A round electrical lead, 7 thick, follows a lifting carriage by running over a pulley on the moving crosshead. Design that pulley; 300 a year.

It turns on a fixed steel journal 19.85 in diameter. With the journal's inner shoulder as datum, a loose washer closes the space at 29.8, and the lead's centre must run at 20.3. The lead comes up one side and goes down the other, with its centre 36 from the journal's axis on both. A fixed guard leaves a radius of 43 free.

Lead tension is at most 28 N on each side. The pulley makes less than half a turn a second, back and forth, and nobody will grease it. The lead is flexed at every lift, so its jacket must not be pinched or scuffed.

Two runs of 28 N press the pulley on its journal with 56 N. Over 20 x 29 that is 0.1 MPa, so a bearing isn't needed. Acetal runs dry on steel and is kind to the lead's jacket. The pulley is turned from rod in one chucking, which keeps groove and bore concentric.

It is 29 wide, with 0.8 of end play. Using the full width keeps it from tilting on the journal, though the lead runs off-centre.

The groove is 8 wide, 1 more than the lead, so it guides without pinching. Its floor is at radius 32.3, which puts the lead's centre at 35.8, within 0.2 of the 36 asked for. The rims reach radius 41. They stand 1.7 above the lead and stay 2 inside the guard. The bore is 20, for 0.15 of running clearance.

The groove's two edges at the rim are rounded by 1. The end play lets the groove shift 0.5 from the lead's line, which takes up all the room on one side, so a sharp edge could scuff the jacket where the lead enters and leaves. Below the rounding, the groove's straight walls still reach 0.7 above the lead.

The part in CadQuery (millimetres):

```python
"""Cable pulley. Its inner face lies on z = 0, 0.3 outside the journal's shoulder; PULLEY_X and LEAD_X count from the crosshead's middle."""

import cadquery as cq

SIDES = (-1, 1)
PULLEY_BORE = 20
MOUTH_R = 1  # rounds the groove's edges at the rim, which the lead can touch
PULLEY_D, PULLEY_R, PULLEY_X, LEAD_X, LEAD_D = 82, 36, (112, 141), 132, 7

width, r, floor = PULLEY_X[1] - PULLEY_X[0], PULLEY_D / 2, PULLEY_R - LEAD_D / 2 - 0.2
near, far = (LEAD_X - PULLEY_X[0] + s * (LEAD_D + 1) / 2 for s in SIDES)
pulley = (
    cq.Workplane("XZ")
    .polyline([(PULLEY_BORE / 2, 0), (r, 0), (r, near), (floor, near), (floor, far), (r, far), (r, width), (PULLEY_BORE / 2, width)])
    .close()
    .revolve(360, (0, 0, 0), (0, 1, 0))
)
rim_edges = pulley.edges(cq.selectors.RadiusNthSelector(-1)).sort(lambda e: e.Center().z)
pulley = rim_edges[1:3].fillet(MOUTH_R)  # the middle two are the groove's

result = pulley
```
